- Beam in the turning head of a therapy machine. It carries an upper-arm rest and a controller, and sets the head's angle.
- Datum: the swivel axis; z = 0 on the fixed plate under the beam.
- A 20 mm spindle passes through. A 55 mm cylinder on top runs on the spindle and centres the head. Two M5 bolts at x = ±18 clamp beam and cylinder from below, clear of the plate.
- A sprung 4 mm pin in the plate, at radius 37 and 0°, rises 4 mm. Settings: every 15° up to ±30°.
- A fixed 4 mm pin, at radius 21 and 90°, rises 5 mm. It must stop the head 1 to 2° past the last setting.
- 12 mm posts: rest at y = 97 and controller at y = −130 or, for the other arm, rest at y = −97 and controller at y = 97. The rest must adjust in height.
- Loads: 90 N on the rest; about 20 N m round the axis.
- 150 a year.

Everything that positions the head lies on the underside, so all of that is milled in one set-up. Aluminium 6061-T6 is ample: at the cylinder's edge the rest's 90 N gives 6.3 N m, and a 24 × 14 mm section sees 8 MPa.

A fan-shaped lug carries five slots for the sprung pin. Turning 20 N m at 37 mm puts 540 N on it. The round pin meets the slot's flat flank along a line 3.2 mm high, between the slot's lead-in and the pin's own chamfer. That is about 1250 MPa by Hertz, so the aluminium yields there. At three times its yield strength of 276 MPa, a strip 0.2 mm wide carries the pin: a dent of about 3 µm, which does no harm. Each slot is 4.1 mm wide but 5.5 mm long along the radius. The pin thus finds it even when the bar sits slightly off centre on its bolts. The bore is 20.4 mm, so the spindle does not fight the cylinder.

A curved groove, 5.5 mm deep, meets the fixed pin at 31.5°, which lets the sprung pin drop in at 30°. Counterbores sink the bolt heads. Three 12.1 mm holes take the posts, each with an M5 thread from the side or end to clamp it.

The model, in CadQuery:

```python
"""Cross bar."""

import math
import cadquery as cq

CROSS_Z = 68
CYLINDER_Z = 82
HEAD_R = 27.5
SPINDLE_D = 20
INDEX_R = 37
SWIVEL_LIMIT = 30
SWIVEL_STEP = 15
SWIVEL_STOP_R = 21
SWIVEL_STOP = SWIVEL_LIMIT + 1.5  # past the last setting, so that the pin drops in there
INDEX_SLOT, INDEX_DEPTH, INDEX_LEAD = (5.5, 4.1), 6, 0.4  # length along the radius and width
HEAD_BOLTS, CROSS_W, CROSS_END = 18, 24, 14
ARM_Y = 97
HOLDER_Y = -130


def polar(r, angle):
    return r * math.cos(math.radians(angle)), r * math.sin(math.radians(angle))


def arc_slot(r, middle, half, width, depth):
    inner, outer = r - width / 2, r + width / 2
    start, end = middle - half, middle + half
    return (
        cq.Workplane("XY")
        .moveTo(*polar(outer, start))
        .threePointArc(polar(outer, middle), polar(outer, end))
        .tangentArcPoint(polar(inner, end), relative=False)
        .threePointArc(polar(inner, middle), polar(inner, start))
        .tangentArcPoint(polar(outer, start), relative=False)
        .close()
        .extrude(depth)
    )


CROSS_T = CYLINDER_Z - CROSS_Z

sector = (
    cq.Workplane("XY")
    .lineTo(*polar(INDEX_R + 6, -SWIVEL_LIMIT - 10))
    .threePointArc((INDEX_R + 6, 0), polar(INDEX_R + 6, SWIVEL_LIMIT + 10))
    .close()
    .extrude(CROSS_T)
)
arms = (
    cq.Workplane("XY")
    .center(0, (ARM_Y + HOLDER_Y) / 2)
    .rect(CROSS_W, ARM_Y - HOLDER_Y + 2 * CROSS_END)
    .extrude(CROSS_T)
)
bar = (
    cq.Workplane("XY")
    .circle(HEAD_R)
    .extrude(CROSS_T)
    .union(sector)
    .union(arms)
    .edges("|Z")
    .fillet(4.5)
)

bar = bar.faces(">Z").workplane(origin=(0, 0, 0)).hole(SPINDLE_D + 0.4)
bar = (
    bar.faces(">Z")
    .workplane(origin=(0, 0, 0))
    .pushPoints([(0, y) for y in (ARM_Y, -ARM_Y, HOLDER_Y)])  # the second takes the rest for the other arm
    .cskHole(12.1, 12.1 + 2 * 0.5, 90)
)
bar = (
    bar.faces("<Z")
    .workplane(origin=(0, 0, 0))
    .pushPoints([(s * HEAD_BOLTS, 0) for s in (-1, 1)])
    .cboreHole(5.5, 9.5, 5.5)
)

# the index pin bears on their flanks only, wherever the bar sits on its bolts
index_slots = (
    cq.Workplane("XY")
    .polarArray(INDEX_R, -SWIVEL_LIMIT, 2 * SWIVEL_LIMIT, 2 * SWIVEL_LIMIT // SWIVEL_STEP + 1)
    .slot2D(*INDEX_SLOT)
    .extrude(INDEX_DEPTH)
)
bar = (
    bar.cut(index_slots)
    .edges(cq.selectors.BoxSelector((HEAD_R, -22, -1), (INDEX_R + 4, 22, 1), boundingbox=True))
    .chamfer(INDEX_LEAD)
)
bar = bar.cut(arc_slot(SWIVEL_STOP_R, 90, SWIVEL_STOP - 0.5, 4.4, 5.5))

end_screw = (
    cq.Workplane("XZ", origin=(0, ARM_Y + CROSS_END, CROSS_T / 2))
    .circle(5 / 2)
    .extrude(CROSS_END)
)
side_screws = (
    cq.Workplane("YZ", origin=(0, 0, CROSS_T / 2))
    .pushPoints([(y, 0) for y in (-ARM_Y, HOLDER_Y)])
    .circle(5 / 2)
    .extrude(CROSS_W / 2)
)

result = bar.cut(end_screw).cut(side_screws)
```
